This floor carries a patrol robot's electrics and 50 kg of optional equipment, half on each side at x = 215 to 400, under 3 g; x runs from the centreline, y from the front axle, in mm. It lies on four cross tubes, with M8 screws at x = ±200, y = 120, 340, 750, 900, of which the rear four also hold a mast's foot on top of it, 426 x 194 mm with an opening of 270 x 130, covers openings 750 wide from y = 145 to 875, stays within x = ±404, clear of drain plugs, y = 70 to 1,190, and passes 50 mm cable glands at x = 0, y = 420, 590, 660. Units stand on two M5 screws each (x/y/pitch), along y: -298/275/254, 250/262/218, 306/262/214, 358/300/108, 165/260/144, -160/250/124, -160/420/94; along x: ±300/110/164, 0/335/164, 0/500/214, -120/625/94, -120/690/94, 125/630/99, 125/695/99, 0/825/204, 105/968/184, -100/960/64. Brake units take M5 at x = -120 and -20, y = 102 and 158, and x = 80 and 130, y = 104 and 156; a board takes M3 at x = ±65, y = 185 and 265. Fifty a year.

The longest span, 410 mm between the second and third tube, sets the thickness. With 25 kg at 3 g in its middle, on a strip 185 mm wide, the moment is 736 N x 410 / 4 = 75 N m. At 5 mm that is 98 MPa; at 3 mm it would be about 270, near the yield of 6061-T6.

Five millimetres also holds six turns of an M5 thread, so the 44 unit screws go straight into the plate without nuts, and a unit can be changed from above. Aluminium spreads the units' heat and gives it off through the openings underneath.

The plate measures 800 x 930 mm. It overlaps the openings by 25 mm at each side and reaches from y = 85 to 1,015, past the last unit. It is laser-cut flat with 15 mm corners, and its M5 and M3 holes are tapped.

Four more M5 threads on each side, at x = ±240 and ±360, y = 450 and 650, fasten the optional equipment: without them 25 kg on each side would lie loose under 3 g. Each takes 736 / 4 = 184 N, and is closed by a screw while unused. The outer ones lie under the body's drawers, so this equipment is fitted before the body goes on.

CAD program (CadQuery, mm):

```python
"""Equipment plate."""

import math
import cadquery as cq

SIDES = (1, -1)  # left, right
CLEAR = {3: 3.4, 4: 4.5, 5: 5.5, 6: 6.6, 8: 9, 10: 11, 12: 12.3}  # clearance holes


def sin(a):
    return math.sin(math.radians(a))


def cos(a):
    return math.cos(math.radians(a))


def grid(w, h, x=0, y=0):
    return [(x + a * w / 2, y + b * h / 2) for a in SIDES for b in SIDES]


def pair(w, x=0, y=0):
    return [(x - w / 2, y), (x + w / 2, y)]


def shifted(points, by):
    return [(x + by[0], y + by[1]) for x, y in points]


CROSS_Y = (120, 340, 750, 900)  # the cross tubes under the plate
PLATE_BOLT_X = 200


def middle(span):
    return sum(span) / 2


PLATE_T = 5
PLATE_W = 800
PLATE_SPAN = (85, 1015)
MAST_Y = middle(CROSS_Y[2:])
CONTACTOR = ((85, 55, 70), 5)
UNITS = {  # x, y and turn on the plate, case (length, width, height), sockets on its lid; first the units at the sides
         "Computer": ((-298, 275, 90), (240, 170, 70), 9), "Safety relay": ((250, 262, 90), (204, 45, 90), 14), "Fuse box": ((306, 262, 90), (200, 50, 40), 13),
         "Branch fuses": ((358, 300, 90), (94, 40, 30), 6), "Left terminals": ((300, 110, 0), (150, 36, 30), 10), "Right terminals": ((-300, 110, 0), (150, 36, 30), 10),
         # beside them
         "Converter 24 V": ((165, 260, 90), (130, 80, 45), 2), "Converter 12 V": ((-160, 250, 90), (110, 70, 35), 2), "Lidar box": ((-160, 420, 90), (80, 50, 30), 3),
         # in the middle
         "Vision computer": ((0, 335, 0), (150, 100, 55), 3), "Ethernet switch": ((0, 500, 0), (200, 70, 35), 13),
         # at the rear
         "Main fuse": ((-120, 625, 0), (80, 35, 35), 2), "Precharge unit": ((-120, 690, 0), (80, 45, 35), 3), "Contactor": ((125, 630, 0), *CONTACTOR), "Contactor 2": ((125, 695, 0), *CONTACTOR),
         "Traction controller": ((0, MAST_Y, 0), (190, 120, 60), 8), "Radio router": ((105, 968, 0), (170, 80, 40), 8), "Inertial unit": ((-100, 960, 0), (50, 50, 25), 1)}
BOARD_AT = (0, 225)
BOARD_SCREWS = grid(130, 80)
BRAKE_AT = (0, 130)  # the brake actuator's nose; it pushes toward +x
ACTUATOR_SCREWS = [(-20, 28), (-20, -28), (-120, 28), (-120, -28)]
CYLINDER_SCREWS = grid(50, 52, 105)
PLATE_WAYS = [(0, 420), (0, 590), (0, 660)]  # glands for the leads to battery, drives and brakes


def unit_screws(name):
    return pair(UNITS[name][1][0] + 14)


def on_plate(name, points):
    """Points of a unit, in the plate's plan."""
    x, y, turn = UNITS[name][0]
    return [(x + a * cos(turn) - b * sin(turn), y + a * sin(turn) + b * cos(turn)) for a, b in points]


UNIT_SCREWS = [q for name in UNITS for q in on_plate(name, unit_screws(name))]
BRAKE_SCREWS = shifted(ACTUATOR_SCREWS + CYLINDER_SCREWS, BRAKE_AT)
EQUIPMENT_SCREWS = grid(120, 200, 300, 550) + grid(120, 200, -300, 550)  # for optional equipment; closed by screws while unused

result = (
    cq.Workplane("XY")
    .center(0, middle(PLATE_SPAN))
    .rect(PLATE_W, PLATE_SPAN[1] - PLATE_SPAN[0])
    .extrude(PLATE_T)
    .edges("|Z")
    .fillet(15)
    .faces(">Z")
    .workplane(origin=(0, 0, 0))
    .pushPoints([(s * PLATE_BOLT_X, y) for s in SIDES for y in CROSS_Y])
    .hole(CLEAR[8])
    .pushPoints(PLATE_WAYS)
    .hole(50)
    .pushPoints(UNIT_SCREWS + BRAKE_SCREWS + EQUIPMENT_SCREWS)
    .hole(5)
    .pushPoints(shifted(BOARD_SCREWS, BOARD_AT))
    .hole(3)
)
```
